A light drone lands on two skids, each a 16 mm carbon tube carried at its middle by one leg of the same tube. This part joins the two at a right angle. Datum: where the axes cross, y up the leg.

- The leg's tube ends at y = 9.3. It has a 2.7 mm cross hole at y = 24.3, square to both tubes.
- The skid runs through and must not turn or slide.
- Landing at 3 g: 110 N on one side of the skid, 94 mm from the middle, or 10 N m on the joint.
- Foam sleeves of 30 mm diameter start 42 mm to each side; the joint must stay off the ground between them.
- The tubes must not be crushed, and must come apart with hand tools.
- 0 to 40 °C, dirt and grass; 400 a year.

At 400 a year a mould is hard to justify, and two crossing bores with a slit suit powder printing in PA12. The neck between the tubes is the weak place: 10 N m over about 500 mm³ gives some 20 MPa, under half of what PA12 bears.

The skid barrel is 21 mm in diameter and 30 mm long, so it clears flat ground by 4.5 mm. The leg's sleeve reaches y = 32 and grips 22.7 mm of tube. Both bores are 16.2 mm, to slip on.

A 1.5 mm slit runs from the skid bore up through the leg's sleeve. Two M2.5 screws in lugs, in the corners between the tubes, close it and clamp the leg. A third goes through the leg's cross hole, between flat pads 21.6 mm apart, so the leg cannot pull out if the clamp relaxes.

The clamp alone would not hold the skid safely. The tee's halves hinge under the skid, 9.3 mm below its axis, so they meet the leg's tube first: when the 0.1 mm of play on each side is gone at y = 9.3, at most half of it is gone at the skid's axis. So a fourth M2.5 screw, 25 mm long, goes square to both tubes through the point where their axes cross: in a 2.7 mm hole through tee and skid, between 7 mm flat pads 21.6 mm apart. Even if the clamp relaxes, the skid can then turn or slide no further than the screw's play in its holes, 0.2 mm each way. The nut is run up only snug, to spare the tube. As the leg leans 25°, the screw's lower end and nut reach 8 mm below the skid's axis, less than the barrel's 10.5 mm, so the tee clears the ground as before.

The skid's tube needs a 2.7 mm cross hole at mid-length for this screw, which is asked of its designer. The hole comes out in the tube's sides, near where a landing bends it least.

CAD program (build123d, mm):

```python
"""Tee. The skid lies along X and the leg along Y; the screws across the slit clamp the leg, and a screw through each tube keeps it in place."""

import math
from build123d import *

FLOOR_T = 2.5  # thickness of the drone's floor, under which the legs are fixed; here it only helps to set the leg's length
CLEAR = {2.5: 2.7, 3: 3.2}
LEAD_IN = 0.4
FLOOR_Z = 252.5
BOTTOM_Z = FLOOR_Z - FLOOR_T
LEG_LEAN = 25
SLEEVE_D = 30
SKID_Z = SLEEVE_D / 2
LEG_SPAN = (BOTTOM_Z - SKID_Z) / math.cos(math.radians(LEG_LEAN))
LEG_SEAT = -15
LEG_TUBE_L, LEG_BOLT_IN = 235, 15
TEE_D, TEE_L, TEE_H, TEE_BORE, TEE_SLIT = 21, 30, 32, 16.2, 1.5
TEE_LUG_AT, TEE_LUG_D, TEE_LUG_H, TEE_PAD_D, TEE_PAD_H = 13.2, 7, 4.2, 7, 10.8
TEE_SEAT = LEG_SPAN + LEG_SEAT - LEG_TUBE_L
TEE_BOLT_Y = TEE_SEAT + LEG_BOLT_IN
DOWN = (Align.CENTER, Align.CENTER, Align.MAX)
ALONG_X, AGAINST_X, ALONG_Y, AGAINST_Y = Rot(0, 90, 0), Rot(0, -90, 0), Rot(-90, 0, 0), Rot(90, 0, 0)


def turned(points):
    """A half section (radius, z), to be revolved about Z."""
    with BuildSketch(Plane.XZ) as section:
        Polygon(*points, align=None)
    return section.sketch


def seat(d, depth):
    """A flat-bottomed bore down from z = 0, with its lead-in."""
    with BuildPart(mode=Mode.PRIVATE) as hole:
        revolve(turned([(0, 0), (d / 2 + LEAD_IN, 0), (d / 2, -LEAD_IN), (d / 2, -depth), (0, -depth)]), Axis.Z)
    return hole.part


def holes(places, d):
    with BuildSketch(mode=Mode.PRIVATE) as cut:
        with Locations(*places):
            Circle(d / 2)
    return cut.sketch


r, lugs = TEE_D / 2, [(i * TEE_LUG_AT, TEE_LUG_AT) for i in (-1, 1)]
bolts = [(0, 0), (0, TEE_BOLT_Y)]  # through the skid, which the clamp holds less surely, and through the leg
with BuildPart() as tee:
    Cylinder(r, TEE_L, rotation=(0, 90, 0))
    with Locations(AGAINST_Y):
        Cylinder(r - 0.1, TEE_H, align=DOWN)
    with BuildSketch():
        with Locations((0, TEE_LUG_AT)):
            SlotCenterToCenter(2 * TEE_LUG_AT, TEE_LUG_D)
    extrude(amount=TEE_LUG_H, both=True)
    extrude(holes(bolts, TEE_PAD_D), amount=TEE_PAD_H, both=True)
    with Locations(Pos(TEE_L / 2, 0, 0) * ALONG_X, Pos(-TEE_L / 2, 0, 0) * AGAINST_X):
        add(seat(TEE_BORE, TEE_L / 2), mode=Mode.SUBTRACT)
    with Locations(Pos(0, TEE_H, 0) * ALONG_Y):
        add(seat(TEE_BORE, TEE_H - TEE_SEAT), mode=Mode.SUBTRACT)
    Box(TEE_L + TEE_LUG_D, TEE_H, TEE_SLIT, align=(Align.CENTER, Align.MIN, Align.CENTER), mode=Mode.SUBTRACT)
    extrude(holes(lugs + bolts, CLEAR[2.5]), amount=TEE_D, both=True, mode=Mode.SUBTRACT)

result = tee.part
```
